A bench hot plate has a flat top round its heated plate and a sloping front for a touchscreen. One part forms both, inside the housing's welded wall strip.

Requirements, from the plate's centre at the level of the top face, x to the rear:
- Plate: 200 mm square, flush with the top; it grows 1.1 mm a side when hot.
- Walls: outside x -202 to 140, y ±127, corner radius 18, 1.52 thick. Their front edge slopes 18° from vertical, from 104 below the top, with an 8 mm radius at the brow.
- Touchscreen glass 105 x 67, centred on the slope 52 below the top; fixing points 124 x 60.
- Gas passes up and down through the top over two channels, 198 x 9, centred at x ±120.5.
- Two 5 mm locating pegs hang below at (120.5, 108) and (-120.5, -108).
- About 205 °C beside the plate; solvent vapour.
- 200 a year, without dies.

At 205 °C ordinary plastics are out, and without dies the shape has to come from a flat blank. I use steel DC01, 1.52 mm like the walls it is welded to, laser cut and folded once at the brow. The powder coat must stand the same heat.

The opening is 205 mm square. It gives the plate 2.5 mm a side cold and 1.4 mm hot. Gas passes through 39 holes of 2 mm on each side, in two staggered rows at x 118 and 123. They lie wholly over the 9 mm channels, and the nearest edge is 14.5 mm from the opening. Together each side has 122 mm² of flow area.

The screen window is 106 x 68, half a millimetre larger all round than the glass. Studs and pegs are welded underneath, so no screw head shows on the face that is wiped. The outline sits 0.1 mm inside the walls for the weld.

CAD program (CadQuery, mm):

```python
"""Deck. The origin lies under the plate's centre, 205 below the top face; x runs to the rear and z up."""

from math import cos, radians, sin, tan
import cadquery as cq

T = 1.52
SEAM = 0.1
FRONT, REAR, WIDTH, CORNER = -202, 140, 254, 18
FOOT_H, KNEE, DECK = 12, 101, 205
SLOPE, BROW_R, PLATE_GAP = 18, 8, 2.5
VENT_D, VENT_PITCH, VENT_ROWS = 2, 10, {118: 19, 123: 20}
SCREEN_Z = 153
GLASS = (105, 67)
PLATE = 200

SCREEN = cq.Plane(
    origin=(FRONT + (SCREEN_Z - KNEE) * tan(radians(SLOPE)), 0, SCREEN_Z),
    xDir=(0, -1, 0),
    normal=(-cos(radians(SLOPE)), 0, sin(radians(SLOPE))),
)


def rounded(length, width, radius):
    return cq.Sketch().rect(length, width).vertices().fillet(radius).reset()


def envelope(wall, roof):
    """The housing as a solid, set in by wall at the sides and by roof at deck and slope."""
    lean = tan(radians(SLOPE))
    side = (
        cq.Workplane("XZ")
        .polyline([
            (FRONT - KNEE * lean, 0),
            (2 * REAR, 0),
            (2 * REAR, DECK),
            (FRONT + (DECK - KNEE) * lean, DECK),
        ])
        .close()
        .offset2D(-roof)
        .extrude(WIDTH, both=True)
        .edges("|Y").edges(">Z").edges("<X")
        .fillet(BROW_R - roof)
    )
    return (
        cq.Workplane("XY", origin=((FRONT + REAR) / 2, 0, FOOT_H))
        .placeSketch(rounded(REAR - FRONT - 2 * wall, WIDTH - 2 * wall, CORNER - wall))
        .extrude(DECK)
        .intersect(side)
    )


# deck, brow and slope, thickened outwards
roof = envelope(T + SEAM, T).faces().filter(lambda f: f.normalAt().z > 0.01).vals()
lid = cq.Workplane("XY").newObject([f.thicken(T) for f in roof]).combine()

plate = (
    cq.Workplane("XY", origin=(0, 0, DECK))
    .placeSketch(rounded(PLATE + 2 * PLATE_GAP, PLATE + 2 * PLATE_GAP, 1))
    .extrude(-T)
)
vents = (
    cq.Workplane("XY", origin=(0, 0, DECK))
    .pushPoints([
        (sign * x, (i - (count - 1) / 2) * VENT_PITCH)
        for x, count in VENT_ROWS.items()
        for sign in (-1, 1)
        for i in range(count)
    ])
    .circle(VENT_D / 2)
    .extrude(-T)
)
screen = (
    cq.Workplane(SCREEN)
    .placeSketch(rounded(GLASS[0] + 1, GLASS[1] + 1, 1))
    .extrude(-T)
)

result = lid.cut(plate).cut(vents).cut(screen)
```
